- Closes the outer end of a wheel hub: keeps grease in, dirt and water out.
- Datum: the axle's seat on its carrier, z outward.
- The hub ends at z 268, with a 124.95 mm bore, a 176 mm outside diameter and four M6 threads on a 152 mm circle.
- Inside, the bearing ends at z 264. A locknut 98 mm across follows, and the axle's tip reaches z 290.
- The wheel's outer face is at z 312; nothing may stand out beyond it.
- The cap turns with the wheel, at about 21 rpm, and bears no load.
- Must come off for setting the bearings. Sealant may be used.
- Quantity: 192 a year.

A pressed steel cap would be cheaper per piece, but 192 a year don't pay for the press tool. Turned 6061 aluminium needs none, is light, and doesn't rust in the wet.

The cap is a cup with a flange. A 3 mm spigot, 124.8 mm across, centres it in the hub's bore and stops 1 mm short of the bearing. The flange is 172 mm across and 8 mm thick, just inside the hub's edge, and takes four M6 screws over a bed of sealant.

The cup has a 112 mm bore, which leaves 7 mm round the locknut. Its floor is at z 294, 4 mm beyond the axle's tip. With a 6 mm wall and floor it ends at z 300, so it stays 12 mm inside the wheel's face.

CAD program (build123d, mm):

```python
"""Hub cap."""

import math
from collections import namedtuple
from build123d import *

def polar(radius, angle):
    return radius * math.cos(math.radians(angle)), radius * math.sin(math.radians(angle))


def circle_of(diameter, count, first=0):
    return [polar(diameter / 2, first + 360 * k / count) for k in range(count)]


def stepped(z, *runs, edge=1, bore=False):
    """(radius, z) along a shaft or a bore from z on. Each run is (diameter, z at its end); edges that stand out are chamfered."""
    points, into = [], 1 if bore else -1
    for k, (d, end) in enumerate(runs):
        steps = [(runs[n][0] - d) / 2 * into if 0 <= n < len(runs) else edge for n in (k - 1, k + 1)]
        first, last = (max(0, min(edge, step)) for step in steps)
        points += [(d / 2 + into * first, z), (d / 2, z + first), (d / 2, end - last), (d / 2 + into * last, end)]
        z = end
    return [p for k, p in enumerate(points) if k == 0 or math.dist(p, points[k - 1]) > 1e-6]


Turned = namedtuple("Turned", "outside inside grooves inner_grooves", defaults=((), (), ()))
FREE = {3: 3.4, 4: 4.5, 5: 5.5, 6: 6.6, 8: 9, 10: 11, 12: 13.5, 16: 17.5, 20: 22}  # ISO 273 medium
Bearing = namedtuple("Bearing", "bore outer z width")
OUTER_BEARING = Bearing(80, 125, 235, 29)
NUT_Z = OUTER_BEARING.z + OUTER_BEARING.width
NUT_L = 22
AXLE_END = NUT_Z + NUT_L + 4
HUB_NOSE = 176
HUB_END = NUT_Z + 4
CAP_SCREWS = circle_of(152, 4, 45)
CAP_FLANGE_T = 8
HUB_CAP = Turned(stepped(HUB_END - 3, (OUTER_BEARING.outer - 0.2, HUB_END), (HUB_NOSE - 4, HUB_END + CAP_FLANGE_T), (124, AXLE_END + 10)), stepped(HUB_END - 3, (112, AXLE_END + 4), bore=True)[:-2] + [(56, AXLE_END + 4), (0, AXLE_END + 4)])
CUT = Mode.SUBTRACT


def half_section(turned):
    """The section of a turned piece on one side of its axis."""
    outside, inside = list(turned.outside), list(turned.inside)
    back = inside[::-1] or [(0, outside[0][1])]
    if not inside or inside[-1][0] == 0:
        back.insert(0, (0, outside[-1][1]))
    with BuildSketch(Plane.XZ) as section:
        with BuildLine():
            Polyline(*outside, *back, close=True)
        make_face()
        for d, low, high in turned.grooves:
            with Locations((d / 2, low)):
                Rectangle(d, high - low, align=Align.MIN, mode=CUT)
        for d, low, high in turned.inner_grooves:
            with Locations((0, low)):
                Rectangle(d / 2, high - low, align=Align.MIN, mode=CUT)
    return section.sketch


with BuildPart() as cap:
    revolve(half_section(HUB_CAP), Axis.Z)
    with Locations(*[(*at, HUB_END) for at in CAP_SCREWS]):
        Hole(FREE[6] / 2)

result = cap.part
```
